- Pulls the heel crank of a powered ankle up when a slider rises. Two work side by side.
- Pins: 12 mm, parallel, 96.5 mm apart.
- Each end turns on a flanged composite bush, 12 x 14 mm, 7 mm long, with a 1 mm flange 20 mm across.
- Side room: 7.3 mm between the slider's cheek and the guide shoe, bush flange included.
- Room round the lower pin: 11 mm radius, but only 9.9 mm at the link's outer face, where the corners of the crank's fork are rounded.
- Load: 2.4 kN pull at most in each link, repeated with every stride for millions of strides.
- The lower end turns through about 51 degrees against the crank.
- Clean, dry surroundings; bushes run without oil.
- Ten a year, two to a leg.

A straight pull with no bending asks for a flat bar with two eyes. The bush fixes most of the thickness: 7 mm less its 1 mm flange leaves 6 mm, which also fits the side room.

The eyes have a 9.5 mm radius round a 14 mm seat, so 2.5 mm of metal stands on each side. That is the weakest section: 2400 / (2 × 2.5 × 6) = 80 MPa. The 9 mm wide shank sees 2400 / 54 = 44 MPa. Fillets of 10 mm lead one into the other, since the load comes back with every stride.

7075-T6 carries this at a third of steel's weight. I mill the outline and bore both seats in one clamping, so the bushes stay parallel. A lead-in on each seat starts the bush straight. Tumbling then rounds the edges before anodising.

The part in build123d (millimetres):

```python
"""Link."""

import math
from build123d import *

LEAD_IN = 0.5
LINK_BUSH = (12, 20, 7)
BUSH_WALL = 1
LINK_L = 96.5
LINK_W = 9
LINK_EYE = 9.5
LINK_T = 6


def level(z, spots):
    return [(x, y, z) for x, y in spots]


def outline(*corners):
    """A polygon whose corners are (x, y), or (x, y, radius) if they are rounded."""
    points, runs = [Vector(*c[:2]) for c in corners], []
    for k, corner in enumerate(corners):
        p = points[k]
        a, b = (points[k - 1] - p).normalized(), (points[(k + 1) % len(points)] - p).normalized()
        half, r = math.radians(a.get_angle(b)) / 2, corner[2] if len(corner) > 2 else 0
        runs.append([p + a * r / math.tan(half), p + (a + b).normalized() * r * (1 / math.sin(half) - 1), p + b * r / math.tan(half)] if r else [p])
    edges = []
    for run, following in zip(runs, runs[1:] + runs[:1]):
        edges += [Edge.make_three_point_arc(*run)] if len(run) > 1 else []
        edges += [Edge.make_line(run[-1], following[0])] if (following[0] - run[-1]).length > 1e-6 else []
    face = Face(Wire(edges))
    return face if face.normal_at().Z > 0 else -face


def revolved(*profile):
    """A solid of revolution about z, from (radius, z) corners."""
    return Solid.revolve(Plane.XZ * outline(*profile), 360, Axis.Z)


def seat(d, depth, lead_in=LEAD_IN):
    """A bore with a lead-in."""
    add(revolved((0, 0), (d / 2 + lead_in, 0), (d / 2, -lead_in), (d / 2, -depth), (0, -depth)), mode=Mode.SUBTRACT)


LINK_EYES = [(0, 0), (LINK_L, 0)]

with BuildPart() as link:
    with BuildSketch() as shape:
        Rectangle(LINK_L, LINK_W, align=(Align.MIN, Align.CENTER))
        with Locations(*LINK_EYES):
            Circle(LINK_EYE)
        fillet([v for v in shape.vertices() if abs(abs(v.Y) - LINK_W / 2) < 1e-3], 10)
    extrude(amount=LINK_T)
    with Locations(*level(LINK_T, LINK_EYES)):
        seat(LINK_BUSH[0] + 2 * BUSH_WALL, LINK_T)

result = link.part
```
